An aluminium cooler has collecting channels at its ends, and each channel needs one end closed. The opening is 28 × 66 mm. Three of its sides are the channel's own 8 mm walls, and the fourth is the plate that the cooling tubes pass through. Everything round it is weldable aluminium.

Measured inward from the channel's end, the first tube begins at 8 mm, and it stands 2 mm proud of the plate, so stay clear of it. Inside is either compressed air or oil at up to about 100 °C. The relief valves open at 11 bar. It must be tight for good; nobody will ever take it out. Four per cooler, 240 a year.

A permanent, tight closure between aluminium walls means welding, so I choose a flat plug in 5052, which welds well to its neighbours. It is laser cut from plate and needs no other step.

It measures 27 × 65 mm, a gap of 0.5 mm all round when centred. A closer plug is not sure to slip in by hand: a laser cut varies by about 0.1 mm either way, and the opening of an extruded channel by a few tenths. With only 0.1 mm of play in all, some plugs would jam, and even 0.4 mm is used up by a channel 0.3 mm small and a plug 0.1 mm large. With 1 mm, an opening 0.5 mm small still leaves the largest plug 0.4 mm. In an opening 0.5 mm large, the smallest plug has a gap of 0.8 mm all round, which TIG welding with filler wire still bridges in metal this thick. The welder centres the plug and tacks it before the seams are run. Set flush with the channel's end, all four seams can be reached from outside.

The thickness is 6 mm. At 11 bar, taking the short span of 28 mm as simply supported, the stress is 0.75 × 1.1 × (28 / 6)² = 18 MPa. That is low even for metal softened by the weld and at 100 °C. It also leaves 2 mm to the first tube.

CAD program (OpenSCAD, mm):

```openscad
// Header cap.

$fn = 96;

HEADER = [44, 82];
HEADER_T = 8;
HEADER_END = 6;
CAP_PLAY = 1;  // in all, each way: for the spread of laser cut and extrusion

module pad(w, h, z0, z1) {
    translate([-w / 2, -h / 2, z0])
        cube([w, h, z1 - z0]);
}

pad(HEADER[0] - 2 * HEADER_T - CAP_PLAY, HEADER[1] - 2 * HEADER_T - CAP_PLAY, -HEADER_END, 0);
```
